- Job: traps the flange of a swivelling barrel and is its bearing.
- Datum: the front face of the fixed barrel, z = 0, with z forward. That barrel is 89.5 mm across, with a female M86×1 thread that ends at a rib at z = −8.7. Thread-locking adhesive goes on this thread.
- Swivelling flange: 81.85 mm across, from z = −8.5 to 4, with 0.2 mm of end play. Ahead of it the barrel is 76 mm across.
- The flange carries an O-ring of 2 mm cord in a groove from z = −3.5 to −1, with its floor at 78.8 mm. The ring brakes the swivel and needs about 20% squeeze.
- Load: 200 N sideways, 141 mm ahead of z = 4.
- Turned by hand for years, greased, in a warm studio.
- 3,000 needed a year.

The ring is both nut and bearing, so its thread and bearing bore must share an axis. Both are turned in one chucking from 6061 tube, and hard anodising gives the bore a wearing face.

An 82 mm bore leaves the flange 0.15 mm of play and the O-ring 1.6 mm of room, which is 20% squeeze on a 2 mm cord. On its groove the O-ring stands 82.8 mm across. The mouth therefore opens to 83 mm and narrows over 1.5 mm, so the ring isn't cut as it enters.

The seat is at z = 4. Ahead of it the bore narrows to 77.5 mm: it clears the 76 mm barrel all round and catches about 2 mm of the flange. The load of 200 N × 141 mm presses one side of this seat with 28 N·m / 81 mm = 350 N, on a front wall that is 3.8 mm thick at its root, as the outside slopes.

The threaded spigot is 7.5 mm long and stops 1.2 mm short of the rib, so the outer shoulder always seats. The O-ring drags on this ring whenever the barrel is turned, and the adhesive keeps it from unscrewing.

The model, in FreeCAD:

```python
"""Shoulder ring."""

import FreeCAD as App
import Part
from FreeCAD import Vector

THREAD_D, THREAD_PITCH, THREAD_RELIEF = 86, 1, 2  # metric fine, with the width of its relief groove
EDGE = 0.3
BARREL_D = 89.5
SHOULDER_L, SHOULDER_BAND, SHOULDER_CHAMFER, SHOULDER_BORE, MOUTH = 8.5, 5.2, 1.2, 77.5, 0.8
SHOULDER_SPIGOT, SHOULDER_SEAT = 7.5, 4
FLANGE_D = 82
LEAD_IN = 0.5
LEAD_IN_L = 1.5

r = BARREL_D / 2
neck_r = (THREAD_D - 1.5 * THREAD_PITCH) / 2
thread_chamfer = 0.6 * THREAD_PITCH

# Half section, as (radius, z)
profile = [
    # shoulder
    (neck_r, 0),
    (r - EDGE, 0),
    (r, EDGE),
    (r, SHOULDER_BAND),
    (r - SHOULDER_CHAMFER, SHOULDER_BAND + SHOULDER_CHAMFER),
    (SHOULDER_BORE / 2 + MOUTH + EDGE, SHOULDER_L),
    # bore and seat
    (SHOULDER_BORE / 2 + MOUTH, SHOULDER_L),
    (SHOULDER_BORE / 2, SHOULDER_L - MOUTH),
    (SHOULDER_BORE / 2, SHOULDER_SEAT),
    (FLANGE_D / 2, SHOULDER_SEAT),
    # leads the swivel's O-ring in
    (FLANGE_D / 2, -SHOULDER_SPIGOT + LEAD_IN_L),
    (FLANGE_D / 2 + LEAD_IN, -SHOULDER_SPIGOT),
    # outside thread with its chamfer at the end and its relief at the shoulder
    (THREAD_D / 2 - thread_chamfer, -SHOULDER_SPIGOT),
    (THREAD_D / 2, -SHOULDER_SPIGOT + thread_chamfer),
    (THREAD_D / 2, -THREAD_RELIEF),
    (neck_r, -THREAD_RELIEF),
]

points = [Vector(x, 0, z) for x, z in profile]
section = Part.Face(Part.makePolygon(points + points[:1]))
result = section.revolve(Vector(0, 0, 0), Vector(0, 0, 1), 360)
Part.show(result)
```
